A turning handle runs on this pin, which stands on the end of a hand drill's crank arm. Datum: the arm's outer face.

- Arm: brass, 6.5 mm thick there, with an 8 mm hole in a 16 mm eye. The pin must never work loose or turn.
- Handle: brass, 73.5 mm long. Its bore is 7 mm, 67.5 mm deep, opening to 11.8 mm in a cone over the first 7.5 mm. A 2.2 mm hole goes on through the tip, countersunk at 90° to 3.3 mm.
- The handle turns freely, with 0.1 mm of end play, and cannot come off.
- Load: 100 N across the handle, 59 mm above the arm.
- Under the arm there is room for 3 mm.
- Assembly is by hammer and bench press, with no loose fasteners.

Both ends are riveted, so the steel must spread without splitting. C10C does; a medium-carbon steel would be stronger but could crack at the small end.

The arm is gripped between a 10.5 mm flange above and a rivet head of the same width below, 1.2 mm high. The 8 mm tenon swells in its hole as it is set.

The shank is 6.9 mm, which gives 0.1 mm of play in the bore. Bending is worst where it starts to flare, 7.5 mm up: 100 N × 51.6 mm gives 160 MPa. The steel yields at about 280 as drawn and 210 if annealed, so this is a modest margin. The long flare, inside the handle's cone, spares the root a sharp corner.

At the far end a 2 mm stub passes through the tip and is peened into the countersink, with a 0.1 mm feeler under the handle. The head is 3.3 mm and fills the countersink, so that only the feeler's 0.1 mm is left. With a head of 3.1 mm the handle could rise 0.1 mm as well as drop 0.1 mm, which makes 0.2 mm of end play.

The model, in FreeCAD:

```python
"""Grip pin."""

from math import atan2, cos, radians, sin, tan

import FreeCAD as App
import Part
from FreeCAD import Vector

POINT = tan(radians(31))
ARM_T = 6.5
GRIP_L = 73.5
GRIP_PIN_D = 6.9
GRIP_PIN_L = 67
GRIP_FLOAT = 0.1
TENON_D, RIVET_D, RIVET_H, FLANGE_H = 8, 10.5, 1.2, 1.5  # the arm is held between rivet head and flange
FLARE_L = 7.5
STUB_D, STUB_HEAD_D = 2, 3.3  # the pin's end, peened to fill the countersink in the grip's tip


def make_grip_pin_blank(tail=0, tenon=TENON_D, stub_tail=0):
    """The grip pin before its two ends are set; z = 0 is the back of its flange."""
    r, stub, bottom, top = GRIP_PIN_D / 2, STUB_D / 2, -ARM_T - tail, GRIP_FLOAT + GRIP_L + stub_tail
    shank = Part.makePolygon([
        Vector(0, 0, top),
        Vector(stub, 0, top),
        Vector(stub, 0, GRIP_PIN_L + (r - stub) * POINT),
        Vector(r, 0, GRIP_PIN_L),
        Vector(r, 0, FLARE_L),
    ])
    # the flare leaves the shank tangentially, so its centre is level with the flare's start
    width, height = RIVET_D / 2 - r, FLARE_L - FLANGE_H
    flare_r = (width**2 + height**2) / (2 * width)
    half_angle = atan2(width, height)
    flare = Part.Arc(
        Vector(r, 0, FLARE_L),
        Vector(r + flare_r * (1 - cos(half_angle)), 0, FLARE_L - flare_r * sin(half_angle)),
        Vector(RIVET_D / 2, 0, FLANGE_H),
    ).toShape()
    flange = Part.makePolygon([
        Vector(RIVET_D / 2, 0, FLANGE_H),
        Vector(RIVET_D / 2, 0, 0),
        Vector(tenon / 2, 0, 0),
        Vector(tenon / 2, 0, bottom),
        Vector(0, 0, bottom),
        Vector(0, 0, top),
    ])
    profile = Part.Face(Part.Wire(shank.Edges + [flare] + flange.Edges))
    return profile.revolve(Vector(0, 0, 0), Vector(0, 0, 1), 360)


rivet_head = Part.makeCylinder(RIVET_D / 2, RIVET_H, Vector(0, 0, -ARM_T - RIVET_H))
rivet_head = rivet_head.makeFillet(
    0.9 * RIVET_H,
    [e for e in rivet_head.Edges if e.BoundBox.ZMax < -ARM_T - RIVET_H / 2],
)

stub_head = Part.makeCone(
    STUB_HEAD_D / 2, 0, STUB_HEAD_D / 2,
    Vector(0, 0, GRIP_FLOAT + GRIP_L), Vector(0, 0, -1),
)

pin = make_grip_pin_blank().fuse(rivet_head).fuse(stub_head).removeSplitter()

result = pin
Part.show(result)
```
